A servo motor reads its shaft angle from a small disc magnet that turns in front of a sensor chip. This part joins magnet and shaft. Datum: the end of the shaft's tail; plus points to the sensor.

- Shaft tail: steel, 8.025 mm across, free from −4.5 mm to 0.
- Magnet: 6 mm across, 2.5 mm thick, bonded in, on the shaft's axis.
- Sensor face at +4.5 mm; the magnet's face must stand 1 mm from it.
- The steel shaft must not draw off the magnet's field.
- A bearing with a 12 mm bore is slid over this part after it is fitted.
- Turns at 3,000 rpm and must not slip, or the angle is lost.
- Quantity: 10,000 a year.

The part must be non-magnetic, concentric and grip steel, which suits brass C360 turned from bar.

The outside is 11 mm, so the 12 mm bearing passes with 0.5 mm a side. The length is 7.5 mm: 4 mm grips the tail and 3.5 mm stands beyond it, which puts the magnet's face 1 mm from the sensor. The holder starts 0.5 mm clear of the bearing's place.

The seat is bored to 8 mm, an interference of 0.025 mm on the tail. The press force is estimated at 1 kN and still has to be tested. The magnet's pocket is 6.06 mm across and 2.5 mm deep, leaving 0.03 mm a side for adhesive.

A 1 mm web separates the magnet from the steel and stops both. Its 4 mm hole lets air out when the holder is pressed on. Both bores have a 0.3 mm lead-in.

The model, in CadQuery:

```python
"""Magnet holder. z = 0 is its open end on the shaft, 4 mm behind the end of the tail; Z points to the sensor."""

import cadquery as cq

BOND = 0.03
HOLDER_D, HOLDER_L, HOLDER_SEAT, HOLDER_VENT = 11, 7.5, 4, 4
SENSE_D = 6
SENSE_T = 2.5
TAIL_D = 8

HOLDER_SHAFT_SIDE = [
    (TAIL_D / 2 + 0.3, 0),
    (TAIL_D / 2, 0.3),
    (TAIL_D / 2, HOLDER_SEAT),
    (HOLDER_VENT / 2, HOLDER_SEAT),
]
HOLDER_MAGNET_SIDE = [
    (SENSE_D / 2 + 0.3, HOLDER_L),
    (SENSE_D / 2 + BOND, HOLDER_L - 0.3),
    (SENSE_D / 2 + BOND, HOLDER_L - SENSE_T),
    (HOLDER_VENT / 2, HOLDER_L - SENSE_T),
]

holder = (
    cq.Workplane("XZ")
    .polyline([*HOLDER_SHAFT_SIDE, *HOLDER_MAGNET_SIDE[::-1], (HOLDER_D / 2, HOLDER_L), (HOLDER_D / 2, 0)])
    .close()
    .revolve(360, (0, 0, 0), (0, 1, 0))
)

result = holder
```
